Two of these join 10 mm bore hoses to each processor cold plate, so 3,000 are needed a year. Taking the port's flat copper face as datum, each screws into a G1/4 thread 7 mm deep with a 13.3 mm mouth, seals on that face with a 13 x 1.2 mm O-ring, stands 21 mm from its twin, and may rise 27 mm. It carries 0.75 l/min of glycol and water at 6 bar, takes a hose clamp up to 7 mm wide, and must bear a 100 N sideways push at its tip, while the copper it seats on yields at only 60 MPa.

I turn it from 17 mm hexagon bar in 304 stainless, which suits the coolant and leaves flats for a spanner. The stud is 6.5 mm long, so the shoulder stops on the copper before the stud runs out of thread.

The O-ring sits in a gland in the shoulder, 0.95 mm deep and 1.5 mm wide: 21% squeeze and 79% fill. Tightened to 3 N m, about 1,140 N, the rim outside the gland presses the copper at some 31 MPa.

A 100 N push at the tip puts about 25 MPa in the neck, 11.1 mm over an 8.5 mm bore. Three ridges of 11.6 mm grip the hose, and a 13.8 mm collar stops it after 11.8 mm. The barb stands 20 mm high.

CAD program (FreeCAD, mm):

```python
"""Hose barb."""

import FreeCAD as App
import Part
from FreeCAD import Vector
from math import cos, radians, sin, tan

EDGE = 0.35
THREAD_D = 13.16
STUD_L = 6.5
STUD_LEAD = 0.9
NECK_D = 11.1
NECK_L = 2
GLAND_D = 13.2
GLAND_W = 1.5
GLAND_DEPTH = 0.95
HEX, HEX_D, HEX_H, HEX_CHAMFER, FACE_D, FOOT_D = 17, 18.5, 6.2, 30, 16.4, 18
COLLAR_D, COLLAR_Z = 13.8, 8.2
BARB_H, BORE, TIP_D, TIP_EDGE, ROOT_D, RIDGE_D = 20, 8.5, 10.4, 0.2, 10.6, 11.6  # for hose of 10 mm bore
RIDGES, RIDGE_Z, RIDGE_PITCH, RIDGE_BACK = 3, 10.5, 3, 0.5


def barb_profiles():
    """Diameter and height along the barb: the ridges, the collar and the hexagon's top, and the stud from its end upward."""
    drop = (HEX_D - FACE_D) / 2 * tan(radians(HEX_CHAMFER))
    ridges = [(TIP_D - 2 * TIP_EDGE, BARB_H), (TIP_D, BARB_H - TIP_EDGE)]
    for i in reversed(range(RIDGES)):
        ridges += [(RIDGE_D, RIDGE_Z + i * RIDGE_PITCH), (ROOT_D, RIDGE_Z + i * RIDGE_PITCH - RIDGE_BACK)]
    collar = [(ROOT_D, COLLAR_Z), (COLLAR_D - 2 * EDGE, COLLAR_Z), (COLLAR_D, COLLAR_Z - EDGE), (COLLAR_D, HEX_H),
              (FACE_D, HEX_H), (HEX_D, HEX_H - drop)]
    stud = [(THREAD_D - 2 * STUD_LEAD, -STUD_L), (THREAD_D, STUD_LEAD - STUD_L), (THREAD_D, -NECK_L), (NECK_D, -NECK_L), (NECK_D, 0),
            (FOOT_D, 0), (HEX_D, (HEX_D - FOOT_D) / 2)]
    return ridges, collar, stud


ridges, collar, stud = barb_profiles()
bore = [(BORE, -STUD_L), (BORE, BARB_H - TIP_EDGE), (BORE + 2 * TIP_EDGE, BARB_H)]
points = [Vector(d / 2, 0, z) for d, z in bore + ridges + collar + stud[::-1]]
profile = Part.Face(Part.makePolygon(points + points[:1]))
barb = profile.revolve(Vector(0, 0, 0), Vector(0, 0, 1), 360)

hex_r = HEX / 2 / cos(radians(30))
corners = [Vector(hex_r * cos(radians(a)), hex_r * sin(radians(a)), -BARB_H) for a in range(0, 360, 60)]
hexagon = Part.Face(Part.makePolygon(corners + corners[:1])).extrude(Vector(0, 0, 2 * BARB_H))

# gland for the O-ring
gland = Part.makeCylinder(GLAND_D / 2 + GLAND_W, GLAND_DEPTH).cut(Part.makeCylinder(GLAND_D / 2, GLAND_DEPTH))

result = barb.common(hexagon).cut(gland).removeSplitter()
Part.show(result)
```
